The last gear of a steering servo turns the arm and the angle sensor, in grease. From its underside, z 0: a PA6-GF30 pinion (9 teeth, module 0.6, shift +0.3, 22.5 degrees) drives it at z 0 to 5.2 from 11.1 mm away, with 102 N. That pinion's wheel, 14.8 mm across, passes above z 5.6. A 9 x 1.5 mm bush, bore 6, travels with the gear at z 0 and runs on a fixed journal that ends at z 1.9. A like bush is fixed at z 8.75, with a 6 x 1 O-ring above it up to z 11.55. The sensor's 3 mm shaft, 1.8 across its flats, reaches z 4.55. Arms fit a 25-tooth spline, 5.9 mm over the tips, ending at z 16, with a 2.6 mm thread-forming screw. Fixed stops above z 5.7, from 5 mm radius outward, end the travel. Output reaches 0.82 N m; 200,000 yearly.

The centre distance and the pinion give 2 × 11.1 / 0.6 - 9 = 28 teeth, with a shift of -0.3. PBT-GF30 carries the tooth load and differs from the pinion's nylon. Moulding joins wheel, shaft, spline and stop lug in one piece.

- The face is 5.2 mm, cored 2 mm deep from above to even the walls. The 7 mm hub just clears the passing wheel.
- The lower bush gets only 0.03 mm of press, because its hoop stress reaches the tooth roots.
- The 5.97 mm journal runs in the upper bush and the O-ring. A ramp and round spline tips spare the ring during assembly.
- Four crush ribs in the sensor's slot take up its play.
- The lug is 2.6 mm wide and reaches 7.5 mm from the axis.
- The spline's 5.4 mm root, with its 2.2 mm pilot hole, sees about 27 MPa in torsion.

CAD program (FreeCAD, mm):

```python
"""Output gear."""

import math
import FreeCAD as App
import Part
from FreeCAD import Vector

EDGE_R = 0.2
DRAFT = 0.55  # degrees
SLOPE = math.tan(math.radians(DRAFT))
LEAD_IN = 0.3
EASE = 0.1  # taper of short cored walls, and room beside what doesn't locate
INSIDE_R = 0.4  # inside corners of the mouldings
STOUT = (22.5, 0.95, 1.15)
WHEEL_OUT = (0.6, 28, -0.3, STOUT)
BACKLASH = 0.025  # of the three slow meshes; with the play of pins and bushes the output has about 1 degree of lost motion
FACE_1, FACE_2, FACE_3, FACE_OUT = 1, 1.2, 2.9, 5.2
END_FLOAT = 0.1
GEAR_GAP = 0.4  # between wheels, of which float and rocking take 0.35 at most
RUN_GAP = 0.25  # between a wheel and the case
DECK_Z = 22.2
PAD_H = 0.2
GEAR_1_Z = DECK_Z + PAD_H + END_FLOAT
GEAR_2_Z = GEAR_1_Z + FACE_1 + GEAR_GAP
OUTPUT_Z = GEAR_2_Z + FACE_2 + GEAR_GAP
WHEEL_3_Z = OUTPUT_Z + FACE_OUT + GEAR_GAP
TRAIN_TOP_Z = WHEEL_3_Z + FACE_3 + RUN_GAP
DISH_OUT = 2
RIM_T = 1.3  # under the teeth
SPLINE_TEETH, SPLINE_D, SPLINE_ROOT_D, SPLINE_L, SPLINE_TOP_Z = 25, 5.9, 5.4, 3.7, 41.5  # 25T servo horn spline
SPLINE_CHAMFER, SPLINE_TIP_R = 0.12, 0.14  # round tips spare the shaft ring
HORN_PILOT_D, HORN_DISH_D, HORN_DISH_DEPTH = 2.2, 4.4, 0.3  # for the horn's 2.6 thread-forming screw
HORN_PILOT_DEPTH = 8
SHAFT_BORE, SHAFT_PLAY = 6, 0.03  # two like bushes, in the top case and in the wheel; they bear before the potentiometer's shaft does
HUB_D = 7
JOURNAL_L = 2
BUSH_D = 9
BUSH_L = 1.5
WHEEL_BUSH_PRESS = 0.03  # light, since this seat's hoop stress reaches the tooth roots; its core pin is ground to suit the first shots
BUSH_Z = TRAIN_TOP_Z
LUG_W, LUG_R, LUG_H = 2.6, 7.5, 2.4
POT_SHAFT_D, POT_FLATS, POT_FLAT_L = 3, 1.8, 2.8
CRUSH_D, CRUSH_PITCH, CRUSH = 0.4, 1.6, 0.02  # the gear's slot is clear of the shaft, and four crush ribs bear on its flats


def polar(r, angle, z=0):
    return Vector(r * math.cos(angle), r * math.sin(angle), z)


def tip_r(toothing):
    module, teeth, shift, (_, addendum, _) = toothing
    return module * (teeth / 2 + addendum + shift)


def root_r(toothing):
    module, teeth, shift, (_, _, dedendum) = toothing
    return module * (teeth / 2 - dedendum + shift)


def rounded_face(corners):
    """Polygon with corners (point, fillet); a fillet of 0 leaves the corner sharp."""
    starts, ends, arcs = [], [], []
    for k, (point, radius) in enumerate(corners):
        if not radius:
            starts.append(point)
            ends.append(point)
            arcs.append(None)
            continue
        back = (corners[k - 1][0] - point).normalize()
        ahead = (corners[(k + 1) % len(corners)][0] - point).normalize()
        half = back.getAngle(ahead) / 2
        inward = (back + ahead).normalize()
        start = point + back * (radius / math.tan(half))
        end = point + ahead * (radius / math.tan(half))
        middle = point + inward * (radius / math.sin(half) - radius)
        starts.append(start)
        ends.append(end)
        arcs.append(Part.Arc(start, middle, end).toShape())
    edges = []
    for k, arc in enumerate(arcs):
        edges.append(Part.LineSegment(ends[k - 1], starts[k]).toShape())
        if arc:
            edges.append(arc)
    return Part.Face(Part.Wire(edges))


def turned(points):
    """Points (radius, z), or (radius, z, fillet), revolved about the Z axis."""
    section = rounded_face([(Vector(p[0], 0, p[1]), p[2] if len(p) == 3 else 0) for p in points])
    return section.revolve(Vector(0, 0, 0), Vector(0, 0, 1), 360)


def dish(inner, outer, face_z, floor_z):
    """The ring that is cored out of a wheel's face."""
    return turned([(outer, face_z), (outer - 2 * EASE, floor_z, INSIDE_R), (inner + 2 * EASE, floor_z, INSIDE_R), (inner, face_z)])


def gear_outline(toothing, thinning=BACKLASH / 2):
    """Involute teeth with rounded roots; one tooth points along +x."""
    module, teeth, shift, (pressure_angle, _, _) = toothing
    alpha, pitch = math.radians(pressure_angle), 2 * math.pi / teeth
    base, root, tip = module * teeth / 2 * math.cos(alpha), root_r(toothing), tip_r(toothing)
    at_base = (math.pi / 2 + 2 * shift * math.tan(alpha) - thinning / module) / teeth + math.tan(alpha) - alpha
    foot = max(base, root + 0.25 * module)
    rolls = [math.sqrt((r / base) ** 2 - 1) for r in (foot, tip)]
    rolls = [rolls[0] + (rolls[1] - rolls[0]) * math.sqrt(k / 4) for k in range(5)]
    flank = [(base * math.hypot(1, t), at_base - t + math.atan(t)) for t in rolls]
    edges = []
    for middle in (k * pitch for k in range(teeth)):
        rising = [polar(r, middle - half) for r, half in flank]
        falling = [polar(r, middle + half) for r, half in reversed(flank)]
        rise, fall = Part.BSplineCurve(), Part.BSplineCurve()
        rise.interpolate(rising)
        fall.interpolate(falling)
        edges += [
            rise.toShape(),
            Part.Arc(rising[-1], polar(tip, middle), falling[0]).toShape(),
            fall.toShape(),
            Part.Arc(falling[-1], polar(root, middle + pitch / 2), polar(foot, middle + pitch - flank[0][1])).toShape(),
        ]
    return Part.Face(Part.Wire(edges))


def tapered_block(x_min, x_max, width, z, height, taper):
    """Block centred on the X axis, its four sides leaning inwards."""
    inset, y = height * math.tan(math.radians(taper)), width / 2
    block = Part.makeWedge(x_min, 0, -y, -y + inset, x_min + inset, x_max, height, y, y - inset, x_max - inset)
    return block.rotated(Vector(0, 0, 0), Vector(1, 0, 0), 90).translated(Vector(0, 0, z))


def flatted_shaft(d, flats, z, length):
    shaft = Part.makeCylinder(d / 2, length, Vector(0, 0, z))
    return shaft.common(Part.makeBox(2 * d, flats, length, Vector(-d, -flats / 2, z)))


def spline_outline(z):
    """Straight teeth with round tips; one points along +x."""
    step = 2 * math.pi / SPLINE_TEETH
    tooth = ((SPLINE_ROOT_D, -0.4, 0), (SPLINE_D, -0.1, SPLINE_TIP_R), (SPLINE_D, 0.1, SPLINE_TIP_R), (SPLINE_ROOT_D, 0.4, 0))
    return rounded_face([(polar(d / 2, (k + share) * step, z), radius) for k in range(SPLINE_TEETH) for d, share, radius in tooth])


shaft, hub, web_z = (SHAFT_BORE - SHAFT_PLAY) / 2, HUB_D / 2, FACE_OUT - DISH_OUT
collar_z, top = BUSH_Z - END_FLOAT - OUTPUT_Z, SPLINE_TOP_Z - OUTPUT_Z
ramp_z = top - SPLINE_L - SPLINE_CHAMFER

# wheel, cored from above
gear = gear_outline(WHEEL_OUT).extrude(Vector(0, 0, FACE_OUT))
gear = gear.cut(dish(hub, root_r(WHEEL_OUT) - RIM_T, FACE_OUT, web_z))

# hub with its thrust collar, and the journal that runs in bush and ring, with a ramp from the spline for the ring
gear = gear.fuse(turned([(0, FACE_OUT), (hub, FACE_OUT), (hub - EASE, collar_z), (shaft, collar_z, EASE), (shaft, ramp_z), (shaft - SPLINE_CHAMFER, top - SPLINE_L), (0, top - SPLINE_L)])).removeSplitter()

# stop lug
gear = gear.fuse(tapered_block(-LUG_R, 0, LUG_W, web_z, DISH_OUT + LUG_H, DRAFT)).removeSplitter()

# spline with its lead-in, dished end and pilot hole
gear = gear.fuse(spline_outline(ramp_z).extrude(Vector(0, 0, top - ramp_z))).removeSplitter()
r = SPLINE_D / 2
gear = gear.cut(turned([(r - SPLINE_CHAMFER, top), (r + SPLINE_CHAMFER, top), (r + SPLINE_CHAMFER, top - 4 * SPLINE_CHAMFER)]))
r, floor = HORN_PILOT_D / 2, top - HORN_PILOT_DEPTH
gear = gear.cut(turned([(0, top), (0, floor), (r - HORN_PILOT_DEPTH * SLOPE, floor, INSIDE_R), (r, top - HORN_DISH_DEPTH, EDGE_R), (HORN_DISH_D / 2, top)]))

# seat of the lower bush, and thrust face for the deck's journal
r = (BUSH_D - WHEEL_BUSH_PRESS) / 2
gear = gear.cut(turned([(0, 0), (r + LEAD_IN, 0), (r, LEAD_IN), (r, BUSH_L), (0, BUSH_L)]))
gear = gear.cut(Part.makeCylinder(HUB_D / 2 - LEAD_IN, JOURNAL_L))

# slot for the potentiometer's shaft, with crush ribs and a lead-in
slot = flatted_shaft(POT_SHAFT_D + 2 * EASE, POT_FLATS + EASE, JOURNAL_L, POT_FLAT_L)
rib_x, rib_y = CRUSH_PITCH / 2, (POT_FLATS - 2 * CRUSH + CRUSH_D) / 2
for x in (-rib_x, rib_x):
    for y in (-rib_y, rib_y):
        slot = slot.cut(Part.makeCylinder(CRUSH_D / 2, POT_FLAT_L, Vector(x, y, JOURNAL_L)))
gear = gear.cut(slot)
d, flats = POT_SHAFT_D + EASE + 2 * LEAD_IN, POT_FLATS - EASE + 2 * LEAD_IN
mouth = Part.makeCone(d / 2, d / 2 - LEAD_IN, LEAD_IN, Vector(0, 0, JOURNAL_L))
gear = gear.cut(mouth.common(tapered_block(-d, d, flats, JOURNAL_L, LEAD_IN, 45)))

result = gear.removeSplitter()
Part.show(result)
```
